Service staff want to see a truck's mast and chain wheels, but nobody may reach them. Please design the see-through guard round the mast's right front corner.

Coordinates: x forward from the rear post's screws, y out from the truck's centreline, z up from the shelf below, mm.
- Rear post: inner face at y = 397, M6 screws at z = 50 and 245.
- Front strip: rear face at x = 226, M6 screws at y = 131 and 249, z = 16.
- Sensor column: side at y = 91, and at 96 ahead of x = 227.
- Moving mast: its top reaches x = 156, y = 305 and z = 274 with the forks down, z = 1194 with them up.

It must take a 150 N push by hand without breaking. Indoors, 5 to 40 °C. 400 a year.

Polycarbonate is clear and bends before it breaks, which glass and acrylic don't. One sheet, 5 mm thick, is cut flat and bent hot over a form, so the corner has no joint and the bend stiffens both legs. The inside radius is 10 mm.

The pane lies against the inner faces of post and strip, so a push from outside is held by screws with washers. It runs from 4 mm above the shelf to z = 302, 28 mm over the lowered mast. Its inner edge stops 7 mm from the column's side and 2 mm outside its wider front part. The mast's top passes at least 65 mm away.

The pane alone doesn't keep hands off. Its upper edge is 1.64 m above the floor, so an arm reaches over it, and the mast rises up to 892 mm past it with the chain wheels. A pane as high as the raised mast would end 2.53 m above the floor, too high for common doors. So the pane stays low, and the designer of the truck's safety controls is asked to have the safety scanners stop the lift, up and down, while anyone is within 1.2 m of the pane, plus 1.6 m for each second that the mast takes to stop. For a stop within 0.5 s that is 1.2 + 1.6 x 0.5 = 2.0 m. The pump's controller is already wired to the safety controller for such a stop. The stopping time must be measured on a truck, and without this stop the truck mustn't lift near people.

The holes are 8 mm for M6. Over 300 mm and 35 °C the sheet grows about 0.6 mm more than steel, and the play keeps the holes from cracking.

The side leg is held at both ends. The front leg is held only along its foot and at the bend, so its upper inner corner will give under 150 N. That needs a test.

CAD program (CadQuery, mm):

```python
"""Right guard pane.

Here x = -46 is at the rear post's screws, and z counts from the floor: the shelf's top is at z = 1336.35.
"""

import cadquery as cq

T6 = 6.35
TIE_TOP = 1330
GUARD_X, GUARD_Y, GUARD_REAR, GUARD_TOP, GUARD_IN, GUARD_T, GUARD_R = 175, 392, -60, 1638, 98, 5, 10
GUARD_Z = TIE_TOP + T6
STRIP_SCREWS = (131, 249)
STRIP_H = 28
GUARD_POST_X = -46
GUARD_POST_SCREWS = (1386, 1581)

x, y = GUARD_X + GUARD_T, GUARD_Y + GUARD_T
bend_x, bend_y = GUARD_X - GUARD_R, GUARD_Y - GUARD_R

pane = (
    cq.Workplane("XY", origin=(0, 0, GUARD_Z + 4))
    .moveTo(x, GUARD_IN)
    .lineTo(x, bend_y)
    .tangentArcPoint((bend_x, y), relative=False)
    .lineTo(GUARD_REAR, y)
    .lineTo(GUARD_REAR, GUARD_Y)
    .lineTo(bend_x, GUARD_Y)
    .tangentArcPoint((GUARD_X, bend_y), relative=False)
    .lineTo(GUARD_X, GUARD_IN)
    .close()
    .extrude(GUARD_TOP - GUARD_Z - 4)
)

strip_holes = (
    cq.Workplane("YZ", origin=(GUARD_X, 0, 0))
    .pushPoints([(py, GUARD_Z + STRIP_H / 2 + 2) for py in STRIP_SCREWS])
    .circle(8 / 2)
    .extrude(GUARD_T)
)
post_holes = (
    cq.Workplane("XZ", origin=(0, y, 0))
    .pushPoints([(GUARD_POST_X, z) for z in GUARD_POST_SCREWS])
    .circle(8 / 2)
    .extrude(GUARD_T)
)

result = pane.cut(strip_holes).cut(post_holes)
```
